- A small door over the charging socket in a robot's side, opened by hand several times a week.
- Datum: centre of the opening, on the outer surface.
- Opening: 92 long, 70 high, corners 15. Behind it is a pocket 24.5 deep.
- Hinge: an upright 2 mm steel pin, 29 toward the front and 7 behind the surface. The pocket's own knuckles leave 24.6 mm free between them.
- Catch: a 6 x 3 mm magnet in the pocket, 32 to the rear and 22 up, its face 6 behind the surface.
- Socket: 4 to the rear, 17 down. A plug 30 mm across must go in with the door open past 90 degrees.
- Must sit flush and match white covers.
- 200 a year.

Plate, hinge knuckle and magnet post make one piece if it is sintered in PA12, and 200 a year needs no mould. It is painted to match.

The plate is 85 x 68 and 3.4 thick. The pin lies 15 mm in from the front edge, so that edge swings into the pocket and nothing shows outside. At 92 degrees it reaches about 22 mm deep and clears the 24.5 mm floor. The open door then leaves 30 mm beside the socket's axis.

The knuckle is 24 mm long with a 2.4 mm bore, so it turns freely on the pin. A 9 mm post holds a second magnet, whose face meets the one in the pocket.

There is no handle. The free edge stands 5 mm back from the opening and is bevelled 2 mm behind, which gives a fingertip a hold.

The part in FreeCAD (millimetres):

```python
"""Hatch."""

import FreeCAD as App
import Part
from FreeCAD import Vector

HATCH_SIZE = (88, 68)
HATCH_R = 14
Y = Vector(0, 1, 0)
Z = Vector(0, 0, 1)


def rod(d, start, way, length):
    return Part.makeCylinder(d / 2, length, Vector(*start), way)


HATCH_PIN = (-HATCH_SIZE[0] / 2 + 15, -7)
KNUCKLE = 12
MAGNET_AT = (32, 22)
GRIP_GAP, GRIP_BEVEL = 3, 2                   # its free edge stands back from the seam, and is bevelled underneath for a fingertip
THICKNESS = 3.4

x, z = HATCH_PIN
part = Part.makeBox(HATCH_SIZE[0] - GRIP_GAP, HATCH_SIZE[1], THICKNESS,
                    Vector(-HATCH_SIZE[0] / 2, -HATCH_SIZE[1] / 2, -THICKNESS))
part = part.makeFillet(HATCH_R, [e for e in part.Edges if e.BoundBox.ZLength > THICKNESS / 2])
part = part.makeChamfer(GRIP_BEVEL, [e for e in part.Edges if abs(e.CenterOfMass.z + THICKNESS) < 0.01])

part = part.multiFuse([
    Part.makeBox(6, 2 * KNUCKLE, -2 - z, Vector(x - 3, -KNUCKLE, z)),
    rod(6, (x, -KNUCKLE, z), Y, 2 * KNUCKLE),
    rod(9, (*MAGNET_AT, -2), -Z, 4),
]).removeSplitter()
part = part.cut(rod(2.4, (x, -20, z), Y, 40))
part = part.cut(rod(6.2, (*MAGNET_AT, -6), Z, 3))

result = part.removeSplitter()
Part.show(result)
```
